The plate holds 174 punches and four guide pins in the upper half of a perforating tool. Datum: tool centre, on the hard plate above; x/y in mm.

- Punches, 5 mm, heads 7 × 4 with R0.3 below: four rows 6.93 apart about y 0, 43/44/43/44 from the front, pitch 8, centred on x 40. Stripping pulls 89 kN in all.
- Pins, 16.02 mm, heads 19 × 4: −365/±55, 285/±55.
- M10 screws from above: −328/0, −244/0, −148/0, −112/70, −100/−70, −58/−32, −25/32, 158/−68, 166/68, −256/±64, −187/±64, 98/±64, 6/±70, 58/±32, 226/0.
- 10 mm dowels: −240/±51, 245/±51.
- Passing through: 40 mm spring holes −89/−40, −23/−40, 280/0, 243/±23; 50 mm −80/44, −190/±27, −138/±44, 27/±44, 130/±44, 190/±44; 12 mm bolts −372/0, −58/−57, −35/57, −315/±57, −215/±57, 70/±57, 225/±57; 30 mm posts −286/±20.
- Room: 23 mm down, y ±90, x −390 to 320.
- 20 yearly.

Head spacing decides the top face. Heads of 7 mm on an 8 mm pitch would leave walls under 1 mm between separate counterbores, so one recess, 356 × 32 × 4 mm, takes all 174.

Each punch is pulled with 89,000 ÷ 174 = 511 N. A 0.4 mm chamfer at each hole clears the radius under the head and leaves a 12 mm² ring, so the pressure is about 43 N/mm².

The plate is D2 at 54 HRC and 22 mm thick, 1 mm inside the room given. That leaves 18 mm below the heads to hold punches and pins upright. It is drilled and tapped soft, air-hardened and ground. Pin seats are then jig-ground to 16 mm for a press fit, and the punch holes wire-cut to 5.01 mm, so hardening cannot move them.

At 170 mm wide it keeps metal outside the screws at y ±70. The springs, bolts and posts pass through plain holes.

CAD program (FreeCAD, mm):

```python
"""Punch plate. Origin at the tool centre, on the plate's underside; the hard plate above lies on its top, at z = 22."""

from math import radians, sin

import FreeCAD as App
import Part
from FreeCAD import Vector

SHOE_L = 780
CORNER, EDGE = 1.5, 1  # chamfers of upright corners and edges
HOLE_D, PITCH, ROWS, PER_ROW = 5, 8, 4, 44
ROW_STEP = PITCH * sin(radians(60))
FIELD_X = 40  # middle of the punch field
STACK_L = 695
STACK_X = (STACK_L - SHOE_L) / 2
HOLDER_W = 170
HOLDER_T = 22
HOLDER_HOLE_D = HOLE_D + 0.01
SLOT_L, SLOT_W, SLOT_R = 356, 32, 9  # recess for the punch heads
HEAD_H = 4
HEAD_RELIEF = 0.4
SCREW_D = 10
DOWEL_D = 10
BOLT_CLEAR = 13
BOLT_Y = 57
SPRING_D = 40
LARGE_SPRING_D = 50
PIN_D = 16
PIN_XS = (-365, 285)
PIN_Y = 55
PIN_CBORE_D = 20
STOP_XS = (-286, 340)
STOP_Y = 20
STOP_CLEAR = 32
OVER = 1  # how far the cutters reach past the plate


def pairs(xs, y):
    """Places on both sides of the centre line."""
    return [(x, side * y) for x in xs for side in (-1, 1)]


def hole_rows(middle):
    """The rows of the pattern from front to back; every other one is a hole shorter."""
    counts = [PER_ROW - 1 + row % 2 for row in range(ROWS)]
    return [[(middle + (k - (n - 1) / 2) * PITCH, (row - (ROWS - 1) / 2) * ROW_STEP) for k in range(n)]
            for row, n in enumerate(counts)]


PUNCH_ROWS = hole_rows(FIELD_X)
PUNCHES = sum(PUNCH_ROWS, [])
HOLDER_SCREWS = ([(-328, 0), (-244, 0), (-148, 0), (-112, 70), (-100, -70), (-58, -32), (-25, 32), (158, -68), (166, 68)]
                 + pairs([-256, -187, 98], 64) + pairs([6], 70) + pairs([58], 32)
                 + [(226, 0)])  # holds the right end of the punch field against the stripping force
HOLDER_DOWELS = pairs([-240, 245], 51)
BOLTS = [(-372, 0), (-58, -BOLT_Y), (-35, BOLT_Y)] + pairs([-315, -215, 70, 225], BOLT_Y)
SPRINGS = [(-89, -40), (-23, -40), (280, 0)] + pairs([243], 23)
LARGE_SPRINGS = [(-80, 44)] + pairs([-190], 27) + pairs([-138, 27, 130, 190], 44)
SPRING_HOLES = [(SPRINGS, SPRING_D), (LARGE_SPRINGS, LARGE_SPRING_D)]
PINS = pairs(PIN_XS, PIN_Y)
STOPS = pairs(STOP_XS, STOP_Y)
STACK_STOPS = STOPS[:2]  # the left pair stands in holes through the plates


def is_upright(edge):
    return abs(edge.tangentAt(edge.FirstParameter).z) > 0.9


def slab(length, width, thick, middle=(0, 0)):
    """A plate, chamfered at its corners and round its underside and top."""
    x0, y0 = middle[0] - length / 2, middle[1] - width / 2
    x1, y1 = x0 + length, y0 + width
    plate = Part.makeBox(length, width, thick, Vector(x0, y0, 0))
    plate = plate.makeChamfer(EDGE, [e for e in plate.Edges if not is_upright(e)])
    c = CORNER
    points = [(x0 + c, y0), (x1 - c, y0), (x1, y0 + c), (x1, y1 - c),
              (x1 - c, y1), (x0 + c, y1), (x0, y1 - c), (x0, y0 + c)]
    outline = Part.makePolygon([Vector(x, y, 0) for x, y in points + points[:1]])
    return plate.common(Part.Face(outline).extrude(Vector(0, 0, thick)))


def chamfered_holes(places, z, d, mouth):
    """Cutters for through holes with a 45 degree chamfer at height z."""
    r = d / 2
    shank = Part.makeCylinder(r, z - mouth + OVER, Vector(0, 0, -OVER))
    sink = Part.makeCone(r, r + 2 * mouth, 2 * mouth, Vector(0, 0, z - mouth))
    cutter = shank.fuse(sink)
    return [cutter.translated(Vector(x, y, 0)) for x, y in places]


def plain_holes(places, d, bottom=-OVER):
    """Cutters from the given height up through the top."""
    return [Part.makeCylinder(d / 2, HOLDER_T + OVER - bottom, Vector(x, y, bottom)) for x, y in places]


holder = slab(STACK_L, HOLDER_W, HOLDER_T, (STACK_X, 0))

slot = Part.makeBox(SLOT_L, SLOT_W, HEAD_H + OVER,
                    Vector(FIELD_X - SLOT_L / 2, -SLOT_W / 2, HOLDER_T - HEAD_H))
slot = slot.makeFillet(SLOT_R, [e for e in slot.Edges if is_upright(e)])
holder = holder.cut([slot] + plain_holes(PINS, PIN_CBORE_D, HOLDER_T - HEAD_H))

holes = plain_holes(PINS, PIN_D)
for places, d in SPRING_HOLES:
    holes += plain_holes(places, d)
holes += plain_holes(STACK_STOPS, STOP_CLEAR)
holes += plain_holes(BOLTS, BOLT_CLEAR)
holes += plain_holes(HOLDER_SCREWS, SCREW_D)
holes += plain_holes(HOLDER_DOWELS, DOWEL_D)
holes += chamfered_holes(PUNCHES, HOLDER_T - HEAD_H, HOLDER_HOLE_D, HEAD_RELIEF)
holder = holder.cut(holes)

result = holder
Part.show(result)
```
